- Left upright of a 1,700 mm children's wardrobe; it also serves as its feet. 4,000 a year.
- Datum: y back from its front edge, z up from the floor, mm. Everything meets its inner face unless stated.
- Top: underside z 1,682, rear edge y 488. Bolts at y 69 and 421, for 15 x 12 cams 34 below; 8 x 30 dowels at y 101 and 389.
- Bottom and shelf: the same y positions, at z 68 and 822.
- Rear rail: y 461, bolt z 1,654, dowel z 1,590.
- These three joints: bolt threads 11 long for 5 mm holes; dowels enter 10.
- Back panel: 6 thick, front face y 475, lower edge z 60; slides in from above, 5 deep.
- Hinge screws: y 53, 16 either side of z 157, 866 and 1,575.
- Rail-socket screws: y 245, z 749, 781, 1,617 and 1,649.
- Screws enter up to 12.5.
- Glides below: 2 thick.
- Load: 800 N down.
- Nothing may show outside.

Strength is no problem: 800 N on a 16 x 488 section is about 0.1 N/mm². The fittings set the thickness. I take 16 mm MDF, routed and bored from the inner face in one set-up, edge-bored at the top and painted.

The cam pockets are 12.5 deep and leave 3.5 of board; the 13 deep screw pilots leave 3. So every face hole stays blind and the outside is clean. The bores in the top edge lie 8 from the inner face, mid-thickness, where the cams need them.

The groove for the back is 7 wide, so a painted 6 mm panel still slides. It is 6 deep and leaves 10 of board. It is open at the top, and its round lower end is centred on z 60, so the cutter needs no square corner.

The board is 1,680 long and starts at z 2, above the glides. Its front edges are eased to 1.5 radius, since hands meet them.

CAD program (OpenSCAD, mm):

```openscad
/*
Left side, lying with its inner face up on z = 0.

x is the brief's z, up from the floor; y is the brief's y with a minus sign, 0 at the front edge.
*/

$fn = 96;
eps = 0.01;

DEPTH = 500;
HEIGHT = 1700;
BOARD = 16;
TOP_T = 18;  // beech-faced plywood
THICK = 22;  // bottom and cross rail
OVERHANG_FRONT = 12;
EASE = 1.5;  // radius on the edges that a hand meets
SIDE_W = DEPTH - OVERHANG_FRONT;
SIDE_TOP = HEIGHT - TOP_T;
BOTTOM_Z = 60;
CROSS_H = 120;  // rear cross rail under the top
CROSS_Z = SIDE_TOP - CROSS_H / 2;
SHELF_Z = (BOTTOM_Z + THICK + SIDE_TOP - CROSS_H - BOARD) / 2;
GLIDE_H = 2;
BACK_T = 6;
BACK_Y = 475;
SLOT_W = BACK_T + 1;
SLOT_DEPTH = 6;
GAP_TOP = 7;
GAP_FLOOR = 57;
DOOR_H = SIDE_TOP - GAP_TOP - GAP_FLOOR;
DOOR_Z = GAP_FLOOR + DOOR_H / 2;
HINGE_PITCH = DOOR_H / 2 - 100;
RAIL_Y = 245;
RAIL_DROP = 65;
RAIL_ZS = [SHELF_Z - RAIL_DROP, SIDE_TOP - RAIL_DROP];
SYSTEM = 32;
CAM_YS = [RAIL_Y - 5.5 * SYSTEM, RAIL_Y + 5.5 * SYSTEM];
DOWEL_YS = [CAM_YS[0] + SYSTEM, CAM_YS[1] - SYSTEM];
CAM_D = 15;
CAM_H = 12;
CAM_B = 34;
BOLT_IN = 11;
DOWEL_D = 8;
DOWEL_L = 30;
DOWEL_IN = 10;
PLATE_X = 37;
// hole sizes: [diameter, depth]
CAM_POCKET = [CAM_D, CAM_H + 0.5];
BOLT_HOLE = [5, BOLT_IN + 1];
BOLT_BORE = [8, 30];
DOWEL_HOLE = [DOWEL_D, DOWEL_IN + 1];
DOWEL_BORE = [DOWEL_D, DOWEL_L - DOWEL_IN];
PILOT = [2.5, 13];
HANDS = [-1, 1];  // left, right
HINGE_XS = [-HINGE_PITCH, 0, HINGE_PITCH];
LEVELS = [BOTTOM_Z + BOARD / 2, SHELF_Z + BOARD / 2];
CROSS_Y = BACK_Y - THICK + BOARD / 2;

function joint(hand, ys, rise) = concat(
    [for (z = LEVELS, y = ys) [z, hand * y]],
    [[CROSS_Z + rise, hand * CROSS_Y]]
);

function plates(hand) =
    [for (x = HINGE_XS, k = HANDS) [DOOR_Z + x + k * SYSTEM / 2, hand * (BOARD + PLATE_X)]];

function sockets(hand) =
    [for (z = RAIL_ZS, rise = [0, SYSTEM]) [z + rise, hand * RAIL_Y]];

module bore(size, places) {
    for (p = places)
        translate([p[0], p[1], -size[1]])
            cylinder(d = size[0], h = size[1] + eps);
}

module face_holes(hand) {
    bore(CAM_POCKET, [for (y = CAM_YS) [SIDE_TOP - CAM_B, hand * y]]);
    bore(DOWEL_HOLE, joint(hand, DOWEL_YS, -SYSTEM));
    bore(BOLT_HOLE, joint(hand, CAM_YS, SYSTEM));
    bore(PILOT, concat(plates(hand), sockets(hand)));  // pilots for hinges and sockets
}

module edge_holes(hand) {
    translate([SIDE_TOP, 0, -BOARD / 2])
        rotate([90, 0, 90]) {
            bore(BOLT_BORE, [for (y = CAM_YS) [hand * y, 0]]);
            bore(DOWEL_BORE, [for (y = DOWEL_YS) [hand * y, 0]]);
        }
}

hand = -1;

// board with both front edges eased
module panel() {
    translate([GLIDE_H, 0, 0])
        rotate([90, 0, 90])
            linear_extrude(height = SIDE_TOP - GLIDE_H)
                hull() {
                    translate([-SIDE_W, -BOARD])
                        square([SIDE_W - EASE, BOARD]);
                    for (z = [EASE - BOARD, -EASE])
                        translate([-EASE, z])
                            circle(r = EASE);
                }
}

// groove for the back, open at the top
module groove() {
    translate([0, hand * (BACK_Y + SLOT_W / 2), -SLOT_DEPTH])
        linear_extrude(height = SLOT_DEPTH + eps)
            hull()
                for (x = [BOTTOM_Z, SIDE_TOP + SLOT_W])
                    translate([x, 0])
                        circle(d = SLOT_W);
}

module side() {
    difference() {
        panel();
        groove();
        face_holes(hand);
        edge_holes(hand);
    }
}

side();
```
